- Fill a gap in the climbing track of a vibrating bowl so that parts lying lengthwise pass and parts lying across fall back.
- Datum: the bowl's axis. The wall's inner face is at 145 mm radius.
- The gap runs from 10 to 32 degrees round the axis.
- At both ends it meets stainless track, 20 mm wide and 3 mm thick, centred on 134.8 mm radius.
- That track rises 46 mm a turn and leans 7 degrees down towards the wall.
- Part: 22 x 15 x 15 mm with 2 mm chamfers, 27 g.
- Shaken at 60 Hz; lined with polyurethane afterwards.
- One per machine, ten machines a year.

A part's weight must fall inside the track's edge when it lies lengthwise and outside when it lies across. Leaning on the wall, the two positions put the weight about 8.5 and 11.8 mm from it. The edge belongs between them, and is set at 11 mm.

That gives a strip 10 mm wide, moved 4 mm towards the wall along the track's lean. It keeps the neighbours' 3 mm thickness, rise and 7 degree lean, so its top carries on theirs and a good part meets no step.

Flat bar of stainless steel 304 is coiled on edge, which gives curve and climb together. The piece is only about 53 mm long along its centreline. The margin for crosswise parts is under 1 mm, so the edge needs trimming with real parts after lining.

The model, in CadQuery:

```python
"""Bowl selector. z is the bowl's axis; the strip is drawn from 0 to 22 degrees, and is turned by 10 to stand in its gap. Its section's middle starts at z = 0."""

from math import cos, radians
import cadquery as cq

RIGHT = (1, 0, 0)
BOWL_R = 148
BOWL_WALL = 3
SPIRAL_W = 20
SPIRAL_T = 3
SPIRAL_PITCH = 46
SPIRAL_BANK = 7
BANK_COS = cos(radians(SPIRAL_BANK))
SPIRAL_RISE = SPIRAL_PITCH / 360
SPIRAL_R = BOWL_R - BOWL_WALL - SPIRAL_W / 2 - 0.2
SELECTOR_FROM, SELECTOR_TO, SELECTOR_W, SELECTOR_SHIFT = 10, 32, 10, 4  # its edge is 11 from the wall; a part's weight acts 8.5 from the wall lengthwise, and 11.8 across
SELECTOR_R = SPIRAL_R + SELECTOR_SHIFT * BANK_COS


def bowl_track(radius, width, angle):
    """A length of the spiral: flat bar, coiled on edge and banked toward the wall."""
    path = cq.Wire.makeHelix(SPIRAL_PITCH, angle * SPIRAL_RISE, radius)
    return (
        cq.Workplane(cq.Plane(path.positionAt(0), RIGHT, path.tangentAt(0)))
        .transformed(rotate=(0, 0, SPIRAL_BANK))
        .rect(width, SPIRAL_T)
        .sweep(path, isFrenet=True)
    )


result = bowl_track(SELECTOR_R, SELECTOR_W, SELECTOR_TO - SELECTOR_FROM)
```
